The lower end of a lift's column is an open extrusion with a screw and bearings inside, and it needs a closure that keeps out dirt and fingers. Measured from the column's back and centreline, the extrusion is 170 mm wide with sides upright to 52 mm, and its cover runs from ±69 mm at a depth of 86 mm to ±42 mm at 92 mm; M4 threads lie in its end at ±79 mm, at depths of 7 and 19 mm. A T-slot with a 3.4 mm mouth runs down each side at 38 mm deep and holds loose 5.5 mm square nuts that must not drop out, the screw's tail stops 2 mm inside the end, and the foot plate lies 20 mm below it. It carries no working load, and 200 are needed a year.

This is a flat lid, so I cut it by laser from 5 mm 6061-T6 sheet and drill four 4.5 mm holes. No bend or pocket is needed, because the screw's tail stops short of it.

The outline follows the extrusion and then the cover: 170 mm wide up to 52 mm, sloping in to the cover's edge and ending at 92 mm. That closes the screw's channel and the ends of the side openings with one piece.

At each T-slot a notch 3.4 mm wide and 3 mm deep carries the slot's mouth through. The 5.5 mm nuts can't pass it, so they stay in the column.

With 5 mm of plate, 15 mm remains above the foot plate, enough for the button heads of the M4 screws.

CAD program (build123d, mm):

```python
"""End plate."""

import math
from dataclasses import dataclass, replace
from build123d import *

NZ = (0, 0, -1)
SIDES = (-1, 1)
LOW = (Align.CENTER, Align.CENTER, Align.MIN)
PITCH = {3: 0.5, 4: 0.7, 5: 0.8, 6: 1, 8: 1.25, 10: 1.5, 16: 1.5, 20: 1.5}  # from M16: cable entry threads, EN 60423
CLEARANCE = {3: 3.4, 4: 4.5, 5: 5.5, 6: 6.6, 8: 9}
COUNTERBORE = {3: 6, 4: 8, 5: 9, 6: 11, 8: 14}
BACK_X = 191  # from the flange's centre to each module's mounting face
WIDTH, BODY_Z, END_T = 170, 35, 5
WALL_KNEE = 52
SLOT_Y = 38
SLOT_MOUTH = 3.4
COVER_Y = 92
COVER_FLAT = 42
COVER_X = 69
COVER_DROP = 6
END_SCREW_X, END_SCREW_YS = 79, (7, 19)
LEFT, RIGHT = COLUMNS = [Location((side * BACK_X, 0, 0), (0, 0, side * 90)) for side in SIDES]


def point(frame, p):
    return tuple(round(v, 4) + 0.0 for v in (frame * Pos(*p)).position)


def way(frame, v):
    return tuple(round(a - b, 4) + 0.0 for a, b in zip(point(frame, v), point(frame, (0, 0, 0))))


def along(p, v, distance):
    return tuple(a + distance * b for a, b in zip(p, v))


def facing(p, up):
    return Plane(p, z_dir=up).location


def pairs(x, y, zs):
    return [(side * x, y, z) for z in zs for side in SIDES]


@dataclass(frozen=True)
class Holes:
    """Like holes in one face. sink_d is a counterbore where sink gives its depth, else a 90 degree countersink or lead-in."""
    name: str
    at: list
    up: tuple
    d: float
    depth: float
    kind: str = "drill"  # drill, tap, ream or bore
    through: bool = True
    sink_d: float = 0
    sink: float = 0

    def placed(self, frame):
        return replace(self, at=[point(frame, p) for p in self.at], up=way(frame, self.up))


@dataclass(frozen=True)
class Screws:
    """A screwed joint: points on the joint's face, and the way to the heads. grip is the clamped piece, wall a piece that is tapped through."""
    name: str
    at: list
    up: tuple
    m: int
    length: float
    grip: float
    sink: float = 0
    head: str = "ISO4762"
    wall: float = 0
    frames: tuple = tuple(COLUMNS)
    washer: float = 0  # its thickness; the hole under it is wide enough to set the joint

    def clear(self, part=slice(None)):
        d, counterbore = (self.m + 2, 2 * self.m + 3) if self.washer else (CLEARANCE[self.m], COUNTERBORE[self.m])
        sink_d = 2.25 * self.m if self.head == "ISO10642" else counterbore if self.sink else 0
        return Holes(self.name, [along(p, self.up, self.grip) for p in self.at[part]], self.up, d, self.grip, sink_d=sink_d, sink=self.sink)

    def tapped(self, part=slice(None)):
        depth = self.wall or math.ceil(self.length - self.grip - self.washer + self.sink + 1.5 * PITCH[self.m])
        return Holes(self.name, self.at[part], self.up, self.m, depth, "tap", bool(self.wall))

    def copies(self):
        screw = make_screw(self.head, self.m, self.length)
        return [frame * facing(along(p, self.up, self.grip + self.washer - self.sink), self.up) * screw for frame in self.frames for p in self.at]

    def washers(self, outside=0):
        ring = make_ring(self.m + 0.4, outside or 2 * self.m, self.washer)
        return [frame * facing(along(p, self.up, self.grip - self.sink), self.up) * ring for frame in self.frames for p in self.at]


def from_origin(origin, *holes):
    return [h.placed(Pos(*origin).inverse()) for h in holes]


END_SCREWS = Screws("End plate screw", [p for y in END_SCREW_YS for p in pairs(END_SCREW_X, y, [BODY_Z])], NZ, 4, 12, END_T, head="ISO7380")


def mirrored(half):
    return half + [(-x, y, r) for x, y, r in reversed(half)]


def end_outline(x, slot, knee, edge, flat, top):
    """An end plate follows the body and the cover, with a notch at each T-slot."""
    notch = [(x, slot - SLOT_MOUTH / 2, 0), (x - 3, slot - SLOT_MOUTH / 2, 0.5), (x - 3, slot + SLOT_MOUTH / 2, 0.5), (x, slot + SLOT_MOUTH / 2, 0)]
    return mirrored([(x, 0, 1), *notch, (x, knee, 2), (edge, top - COVER_DROP, 2), (flat, top, 2)])


END_OUTLINE = end_outline(WIDTH / 2, SLOT_Y, WALL_KNEE, COVER_X, COVER_FLAT, COVER_Y)
END_HOLES = from_origin((0, 0, BODY_Z - END_T), END_SCREWS.clear())


def sketch_of(corners, plane=Plane.XY):
    with BuildSketch(plane) as sketch:
        Polygon(*[(x, y) for x, y, _ in corners], align=None)
        for radius in sorted({r for _, _, r in corners if r}):
            fillet([v for v in sketch.vertices() if any(r == radius and math.hypot(v.X - x, v.Y - y) < 1e-6 for x, y, r in corners)], radius)
    return sketch.sketch


def turned(*profile):
    """Half of a round piece's section, (radius, z), to be revolved about Z."""
    with BuildSketch(Plane.XZ) as half:
        with BuildLine():
            Polyline(*profile, close=True)
        make_face()
    return half.sketch


def drill(patterns):
    """Cuts the holes into the part that is being built."""
    for h in patterns:
        r, wide = h.d / 2, h.sink_d / 2
        mouth = [(wide, -h.sink), (wide, 0)] if h.sink else [(wide, 0)] if wide else []
        neck = -h.sink if h.sink else min(r - wide, 0)
        tool = revolve(turned((0, 0), (0, -h.depth), (r, -h.depth), (r, neck), *mouth), Axis.Z, mode=Mode.PRIVATE)
        with Locations(*[facing(p, h.up) for p in h.at]):
            add(tool, mode=Mode.SUBTRACT)


def make_screw(head, m, length):
    """ISO 4762 cap, ISO 7380 button, ISO 7045 pan or ISO 10642 countersunk head."""
    r, tip = m / 2, 0.12 * m
    shank = [(0, -length), (r - tip, -length), (r, tip - length)]
    if head == "ISO4762":
        wide, top, key = {3: 5.5, 4: 7, 5: 8.5, 6: 10, 8: 13}[m] / 2, m, {3: 2.5, 4: 3, 5: 4, 6: 5, 8: 6}[m]
        crown = [(r, 0), (wide, 0), (wide, 0.9 * top), (0.9 * wide, top)]
    elif head == "ISO10642":
        wide, top, key = 1.12 * m, 0, {3: 2, 4: 2.5}[m]
        crown = [(r, r - wide), (wide, 0)]
    else:
        wide, top, key = (2.8, 2.4, 2) if head == "ISO7045" else ({3: 2.85, 4: 3.8, 6: 5.25}[m], 0.55 * m, {3: 2, 4: 2.5, 6: 4}[m])
        crown = [(r, 0), (wide, 0), (wide, 0.15 * top), (0.9 * wide, 0.45 * top), (0.5 * wide, top)]
    with BuildPart() as screw:
        revolve(turned(*shank, *crown, (0, top)), Axis.Z)
        with BuildSketch(Plane.XY.offset(top)):
            RegularPolygon(key / 2, 6, major_radius=False)
        extrude(amount=-0.45 * m, mode=Mode.SUBTRACT)
    return screw.part


def make_ring(bore, outside, width):
    with BuildPart() as ring:
        Cylinder(outside / 2, width, align=LOW)
        Hole(bore / 2)
    return ring.part


outline = END_OUTLINE
length = END_T
holes = END_HOLES
voids = ()

with BuildPart() as piece:
    extrude(sketch_of(outline), amount=length)
    for void in voids:
        extrude(sketch_of(void), amount=length, mode=Mode.SUBTRACT)
    drill(holes)

result = piece.part
```
